- Presses a toaster's two bread guards towards each other, so that they close on slices of any thickness, and gives both an earth path.
- Datum: a 3 mm rivet on the outer face of the chamber's end wall, on the bread slot's middle line; z up, y sideways.
- Wall: 0.8 mm sheet with two windows 4.6 mm high, centred at z 120, from y ±7.6 to ±19.8. A flange sticks out 6.4 mm below the rivet.
- Inside the wall, each guard's upper rail is 5 mm high, centred at z 136, and ends 0.5 mm from the sheet. Only its tenon, 2.6 mm high and as thick as the rail, goes on through a slot in the sheet. Its back moves from y ±18.1 (open) to ±8.2 (shut).
- Force on each rail: 0.05 N or more shut, 0.2 N or less open.
- The upper end works in toasting heat. Knocks must not throw it off the rails.
- 240,000 a year.

A force this small over 10 mm of travel needs a long, thin spring. One hairpin of 1 mm stainless spring wire, grade 301, serves both guards and conducts to the wall.

The wire loops over the rivet, runs out 12 mm to each side just above the flange, and rises in two legs 146 mm long. Each leg is bent 7° further in than it sits, about 17 mm at the rail. At 0.010 N/mm that is 0.18 N, or about 0.15 N once the foot's own give is counted. With the guards shut, about 0.06 N is left.

Most of the leg stays outside the wall, away from the heat. At z 120 it is cranked 2.3 mm through the window, so only the tip is inside, bearing on the rail's end. The sheet lies between this tip and the leg outside, so a knock can move the tip only 0.5 mm towards the rail's end, where the tenon still holds it. It can't come off the rail.

The model, in CadQuery:

```python
"""Guard spring. Riveted to the end wall by its eye; its legs pass through the wall and press on the upper rails of both guards, and so earth them too.

Drawn as it sits with the guards open, without the 7 degrees of preload. The rivet is at z 32; x points out of the wall, whose outer face is at x -0.5.
"""

from math import radians, tan
import cadquery as cq

SLOT_W = 30
RIVET_D = 3
WIRE_D = 1.6
WELD = 0.02
RAIL_W = 5
RAIL_T = 1.5
GUARD_Z = 36
GUARD_H = 132
CRANK_Z = (27, 46)
CRANK_WAY = 8
GUARD_CRANK, GUARD_WIRE_Y = (CRANK_Z[1] - CRANK_Z[0]) * tan(radians(CRANK_WAY)), (RAIL_T + WIRE_D) / 2 - WELD
GUARD_Y = (SLOT_W + WIRE_D) / 2 + GUARD_CRANK + GUARD_WIRE_Y  # open, the guards are as wide as the slot
HAIRPIN_D = 1
HAIRPIN_BEND = 2
HAIRPIN_Y = 12
HAIRPIN_Z = 26.4
HAIRPIN_EYE_Z = 32
HAIRPIN_L = 146
HAIRPIN_JOG, HAIRPIN_JOG_Z = 2.3, 152  # each leg is cranked through the wall, which keeps it on its rail


def wire(points, d, radius):
    path = cq.Wire.makePolygon(points).fillet(radius)
    start = cq.Plane(origin=points[0], normal=cq.Vector(points[1]) - cq.Vector(points[0]))
    return cq.Workplane(start).circle(d / 2).sweep(path)


HAIRPIN_SEAT = GUARD_Y - GUARD_CRANK + RAIL_T / 2
HAIRPIN_LEG = cq.Vector(0, HAIRPIN_SEAT + HAIRPIN_D / 2 - HAIRPIN_Y, GUARD_Z + GUARD_H - RAIL_W / 2 - HAIRPIN_Z).normalized() * HAIRPIN_L
HAIRPIN_EYE = (RIVET_D + HAIRPIN_D) / 2 + 0.05
HAIRPIN_STOPS = [(-HAIRPIN_JOG, HAIRPIN_Z + HAIRPIN_LEG.z), (-HAIRPIN_JOG, HAIRPIN_JOG_Z + HAIRPIN_JOG / 2), (0, HAIRPIN_JOG_Z - HAIRPIN_JOG / 2), (0, HAIRPIN_Z)]  # x and z, from the tip down
HAIRPIN_SIDE = [*[(x, HAIRPIN_Y + (z - HAIRPIN_Z) * HAIRPIN_LEG.y / HAIRPIN_LEG.z, z) for x, z in HAIRPIN_STOPS], (0, HAIRPIN_EYE, HAIRPIN_Z), (0, HAIRPIN_EYE, HAIRPIN_EYE_Z + HAIRPIN_EYE)]
HAIRPIN = [(x, -y, z) for x, y, z in HAIRPIN_SIDE] + HAIRPIN_SIDE[::-1]

result = wire(HAIRPIN, HAIRPIN_D, HAIRPIN_BEND)
```
